This wheel takes a 3.8 : 1 reduction in a toy gearbox and passes its torque to a spring-armed pinion, which must jump free at 21 mN m in either direction. Its underside is the datum, just above another gear on the same fixed 1 mm pin. The driver has ten teeth of module 0.25, with a profile shift of +0.35 modules, 6.06 mm away, between z = -0.6 and 4.05 mm. The pinion is pushed in from above: its arms fill z = 0.8 to 3.7, with four hooks that reach a 7.4 mm circle from a foot of 6.8 mm, and a socket 1.92 mm wide and 1.15 deep to centre it. The housing leaves a radius of 5.2 mm, and the next wheel passes at z = 4.15. It turns at 210 rpm, greased, in dry or damp rooms; 100,000 a year.

The slip torque depends on how far the hooks catch, a matter of hundredths of a millimetre. So the wheel is acetal, which keeps its size in damp air, moulded through three gates to stay round.

The 38 teeth of module 0.25 give a 9.93 mm wheel, 3.7 mm thick. Its inside is a 7.6 mm cup, which leaves 0.6 mm under the tooth roots. Ten square teeth stand in to a 7.0 mm circle, so the hooks catch by 0.2 mm. Ten is an even number, so opposite hooks meet teeth together.

A 1.9 mm spigot fits the pinion's socket with 0.02 mm of play and keeps both hooks equally engaged. It also lengthens the bore from the 0.7 mm floor to 1.9 mm, which steadies the wheel on its pin.

The cup's mouth opens to 7.8 mm, wider than the hooks, and cams them in at assembly.

The model, in CadQuery:

```python
"""Clutch wheel."""

from math import acos, cos, degrees, pi, radians, sin, tan
import cadquery as cq

MESHES = [(0.2, 9, 38), (0.25, 10, 38), (0.25, 10, 38), (0.3, 10, 30)]
PRESSURE_ANGLE = 20
WHEEL_SHIFT = -0.15
WHEEL_ADDENDUM = 1
TOOTH_FORMS = [(1.3, 0.55, 0.09), (1.3, 0.55, 0.09), (1.2, 0.25, 0.03), (1.25, 0.55, 0.03)]
FACES = [0.8, 1, 3.7, 2.9]
GATE_RADII, GATE_D, GATE_WELL_D, GATE_WELL_DEPTH, GATE_PIP_H = [2, 2.4, 3.85, 3.45], 0.5, 1, 0.2, 0.1
PIN_D = 1
PIN_CHAMFER = 0.1
PIN_PLAY = 0.04
PIN_MOUTH = 0.15
CUP_D, CREST_D, CUP_FLOOR, CUP_MOUTH, CUP_TEETH, TOOTH_ANGLE = 7.6, 7, 0.7, 0.3, 10, 7
SPIGOT_D = 1.9
SPIGOT_H = 1.2


def polar(radius, angle):
    return radius * cos(radians(angle)), radius * sin(radians(angle))


def teeth_outline(module, teeth, shift, addendum, dedendum, round_h, thinning):
    """Involute teeth with round roots; the first tooth points along +x."""
    pitch_r, pressure = module * teeth / 2, radians(PRESSURE_ANGLE)
    base_r = pitch_r * cos(pressure)
    tip_r, root_r = pitch_r + module * (addendum + shift), pitch_r - module * (dedendum - shift)
    foot_r = root_r + module * round_h
    start_r = max(base_r, foot_r)
    mid_r = (start_r + tip_r) / 2

    def half_angle(radius):
        roll = acos(min(base_r / radius, 1))
        return degrees((pi / 2 + 2 * shift * tan(pressure) - thinning) / teeth + tan(pressure) - pressure - tan(roll) + roll)

    step, foot, mid, tip = 360 / teeth, half_angle(start_r), half_angle(mid_r), half_angle(tip_r)
    outline = cq.Workplane("XY").moveTo(*polar(foot_r, -foot))
    for k in range(teeth):
        a = k * step
        if start_r > foot_r:
            outline = outline.lineTo(*polar(start_r, a - foot))
        outline = (
            outline.threePointArc(polar(mid_r, a - mid), polar(tip_r, a - tip))
            .lineTo(*polar(tip_r, a + tip))
            .threePointArc(polar(mid_r, a + mid), polar(start_r, a + foot))
        )
        if start_r > foot_r:
            outline = outline.lineTo(*polar(foot_r, a + foot))
        outline = outline.threePointArc(polar(root_r, a + step / 2), polar(foot_r, a + step - foot))
    return outline.close()


def wheel_outline(mesh):
    module, _, teeth = MESHES[mesh]
    return teeth_outline(module, teeth, WHEEL_SHIFT, WHEEL_ADDENDUM, *TOOTH_FORMS[mesh])


def gate_wells(mesh):
    """Three wells in a wheel's underside keep the stubs of its gates below the face."""
    wells = cq.Workplane("XY").polarArray(GATE_RADII[mesh], 0, 360, 3).circle(GATE_WELL_D / 2).extrude(GATE_WELL_DEPTH)
    pips = (
        cq.Workplane("XY", origin=(0, 0, GATE_WELL_DEPTH))
        .polarArray(GATE_RADII[mesh], 0, 360, 3)
        .circle(GATE_D / 2)
        .extrude(-GATE_PIP_H)
    )
    return wells.cut(pips)


def cup_outline():
    """The room in the clutch wheel, with narrow square teeth standing into it."""
    step, half = 360 / CUP_TEETH, TOOTH_ANGLE / 2
    cup = cq.Workplane("XY", origin=(0, 0, CUP_FLOOR)).moveTo(*polar(CREST_D / 2, -half))
    for k in range(CUP_TEETH):
        a = k * step
        cup = (
            cup.threePointArc(polar(CREST_D / 2, a), polar(CREST_D / 2, a + half))
            .lineTo(*polar(CUP_D / 2, a + half))
            .threePointArc(polar(CUP_D / 2, a + step / 2), polar(CUP_D / 2, a + step - half))
            .lineTo(*polar(CREST_D / 2, a + step - half))
        )
    return cup.close()


# The third gear's wheel: a cup with the clutch's teeth, and a spigot that gives it a long bore
spigot = cq.Workplane("XY").circle(SPIGOT_D / 2).extrude(CUP_FLOOR + SPIGOT_H).faces(">Z").chamfer(PIN_CHAMFER)
wheel = wheel_outline(2).extrude(FACES[2]).cut(cup_outline().extrude(FACES[2])).union(spigot)

# The mouth is wider than the hooks, and cams them in where they land on a tooth
mouth_h = CUP_MOUTH + 2 * PIN_CHAMFER
mouth = cq.Solid.makeCone(
    CUP_D / 2 - CUP_MOUTH - PIN_CHAMFER, CUP_D / 2 + PIN_CHAMFER, mouth_h, pnt=cq.Vector(0, 0, FACES[2] - mouth_h)
)
wheel = wheel.cut(cq.Workplane(obj=mouth))

bore_d = PIN_D + PIN_PLAY
wheel = wheel.faces("<Z").workplane(origin=(0, 0, 0)).cskHole(bore_d, bore_d + 2 * PIN_MOUTH, 90)
wheel = wheel.cut(gate_wells(2))

result = wheel
```
